Design the end cover for a crank's bearing hub on a robot arm. It keeps grease in and dust out, and comes off when the bearing nut is undone to change the shim that sets the preload.

Levels are in mm from the hub's machined end face, outward positive:
- Hub: 74 across, bore 46.97, with four M4 threads 13 deep on a 60 circle.
- Inside the bore, the outer bearing ring begins at −5.5 and must not be touched. The bearing is a taper roller bearing 32005: its inner ring, about 36 across, reaches to −2, and its cage stands out past the outer ring. Both turn relative to the hub.
- The nut, 30 across flats, reaches to +8. The shaft's end, 20 across, reaches to +10. Both turn relative to the hub.
- No load but its screws; every gram on the elbow counts a little.
- Indoor dust and occasional splashes.

400 a year.

Nut and shaft stand 10 mm proud of the hub, so the cover must be a cup. I turn it from 6061-T6 bar: it is light, round throughout, and needs no tool.

The room inside is 41 mm across and 11.5 mm deep beyond the hub's face. The nut's corners, about 35 mm across, clear it by 3 mm all round, and the shaft's end by 1.5 mm. A closed floor of 2.5 mm remains, for 14 mm of height above the hub.

A spigot of 46.91 mm centres the cover in the bore. It goes in only 2 mm, so it stays 3.5 mm away from the bearing ring. The cage needs all of that: it asks for 3.5 mm of free room in front of that ring wherever the cover is less than 44 mm across inside, and the spigot is 41 mm. A spigot of 2.5 mm would leave 0.5 mm too little, so 2 mm is the most that the drawing allows. The rim is 73 mm across, just inside the hub's edge, and four 4.5 mm holes take M4 screws through its full height.

The model, in CadQuery:

```python
"""Crank cap."""

import cadquery as cq

FIT = 0.03  # the spigot is twice this under its bore
CUP_TIGHT = 0.03
CLEAR = {3: 3.4, 4: 4.5, 5: 5.5, 6: 6.6, 8: 9, 10: 11}
CRANK_HUB = 74
CRANK_BEARING = (25, 47, 15, 11.5)
CAP_H = 14
CAP_PCD = 60


def turned(*profile):
    """A body of revolution about z from its half section, in diameters and levels."""
    return (
        cq.Workplane("XZ")
        .polyline([(d / 2, z) for d, z in profile])
        .close()
        .revolve(360, (0, 0, 0), (0, 1, 0))
    )


CAP_SPIGOT = CRANK_BEARING[1] - CUP_TIGHT - 2 * FIT

cap = turned(
    (CRANK_BEARING[1] - 1, -2),
    (CAP_SPIGOT, -1.5),
    (CAP_SPIGOT, 0),
    (CRANK_HUB - 1, 0),
    (CRANK_HUB - 1, CAP_H - 1),
    (CRANK_HUB - 3, CAP_H),
    (0, CAP_H),
    (0, CAP_H - 2.5),
    (41, CAP_H - 2.5),
    (41, -2),  # the spigot leaves the bearing's cage its 3.5
)

result = (
    cap.faces(">Z")
    .workplane(origin=(0, 0, CAP_H))
    .polarArray(CAP_PCD / 2, 45, 360, 4)
    .hole(CLEAR[4])
)
```
